A small sealed can, 38 mm outside and 25 mm in the bore, holds the gear motor that tilts an underwater camera. Its front end needs a closure that also carries the output shaft. Take the can's front face as zero, outward positive. Two bearings of 8 × 16 × 5 mm sit side by side from -10.5 to -0.5 mm. The shaft is 10 mm thick where it leaves, through a seal of 10 × 18 × 5 mm that needs an 18 mm washer, 1.6 mm thick, behind it. Depth is 200 m, so the sea presses the shaft inward with 157 N. The can's wall takes four M2.5 screws on a 31 mm circle. The camera's arm turns close in front, so nothing may stand beyond 8.5 mm. We need 100 a year.

Bearings and seal must share one axis, or the lip wears on one side. I turn the head from aluminium and bore all their seats in one chucking, from the front.

The bearings sit inside the spigot, which is 12 mm long, so the flange outside is only 8 mm thick. They rest on an inner shoulder with a 14 mm opening, which takes the 157 N. In front the bore widens to 18 mm for washer and seal.

One O-ring lies in the middle of the spigot, where 2.8 mm of wall remain between its groove and the bearing seat. The four screw heads sink into counterbores and end 0.5 mm below the face, so the arm can pass close by. Anodising protects the outside.

The part in build123d (millimetres):

```python
"""Tilt head. z runs outward from the gear motor's face; the can's front face, the brief's zero, is at z = 26."""

from build123d import *

CLEAR = {2: 2.4, 2.5: 2.9, 3: 3.4, 4: 4.5, 5: 5.5, 6: 6.6, 8: 9, 10: 11}  # ISO 273 medium
SQUEEZE, GROOVE_W = 0.2, 1.2  # O-ring grooves, in cords
ANODISE, SPIGOT_PLAY = 0.04, 0.08  # the hard coat, half of which grows outward, and the play that it leaves a spigot in its bore
GROWTH = ANODISE / 2
SLIP = SPIGOT_PLAY + 4 * GROWTH
BOND = 0.04
EDGE = 0.4
CORD = 2
SEAL_W = 5
SMALL_BOLT_BORE = 5
CAN_D = 38
CAN_BORE = 25
CAN_FRONT = 26
CAN_BOLT_R = 15.5
CAN_SPIGOT = 12
HEAD_T = 8
CAN_SEAT = 5
TILT_BEARING_D = 16
TILT_BEARING_AT = 15.5
TILT_SEAL_D = 18
TILT_WASHER = (10.5, 18, 1.6)
X = Vector(1, 0, 0)
Z = Vector(0, 0, 1)


def axes(origin, z, x=None):
    return Location(Plane(origin, x_dir=x, z_dir=z))


def bolt_circle(radius, count, z, start=0, way=1):
    """Places round the axis whose own z points out of the face."""
    return [Rot(0, 0, start + 360 * i / count) * axes((radius, 0, z), Z * way, X) for i in range(count)]


def outline(corners):
    """A polygon; a third number rounds that corner, or chamfers it if negative."""
    with BuildSketch() as sketch:
        Polygon(*[c[:2] for c in corners], align=None)
        for x, y, size in (c for c in corners if len(c) > 2):
            corner = sketch.vertices().sort_by_distance((x, y, 0))[0]
            fillet(corner, size) if size > 0 else chamfer(corner, -size)
    return sketch.sketch


def half_section(corners):
    """The outline of a turned piece, as (radius, z)."""
    return (Plane.XZ * outline(corners)).faces()


def groove(bore, z):
    """O-ring groove in the spigot for that bore, with room for the coat of both, for a rising outline."""
    land, root, half = (bore - SLIP) / 2, bore / 2 - CORD * (1 - SQUEEZE) - 2 * GROWTH, CORD * GROOVE_W / 2 + GROWTH
    return [(land, z - half), (root, z - half), (root, z + half), (land, z + half)]


class Bore(BasePartObject):
    """Round hole from z = 0 down to depth, and up by above."""

    def __init__(self, d, depth, above=0.5):
        super().__init__(Solid.make_cylinder(d / 2, depth + above, Plane.XY.offset(-depth)), mode=Mode.SUBTRACT)


can_bolts = lambda z, way: bolt_circle(CAN_BOLT_R, 4, z, 45, way)
HEAD_END = CAN_FRONT + HEAD_T
TILT_SEAL_AT = HEAD_END - SEAL_W - 1
TILT_LEDGE = TILT_SEAL_AT - TILT_WASHER[2]

r, land, inner, seat = CAN_D / 2, (CAN_BORE - SLIP) / 2, CAN_FRONT - CAN_SPIGOT, (TILT_BEARING_D + BOND) / 2
with BuildPart() as head:
    revolve(half_section([
        (land, inner, -EDGE), *groove(CAN_BORE, CAN_FRONT - CAN_SPIGOT / 2), (land, CAN_FRONT), (r, CAN_FRONT, -EDGE), (r, HEAD_END, -EDGE), (TILT_SEAL_D / 2, HEAD_END, -EDGE),
        (TILT_SEAL_D / 2, TILT_LEDGE), (seat, TILT_LEDGE, -0.2), (seat, TILT_BEARING_AT), (TILT_BEARING_D / 2 - 1, TILT_BEARING_AT), (TILT_BEARING_D / 2 - 1, inner)]), Axis.Z)
    with Locations(*can_bolts(CAN_FRONT + CAN_SEAT, 1)):
        Bore(SMALL_BOLT_BORE, 0, above=HEAD_T)
        Bore(CLEAR[2.5], CAN_SEAT)

result = head.part
```
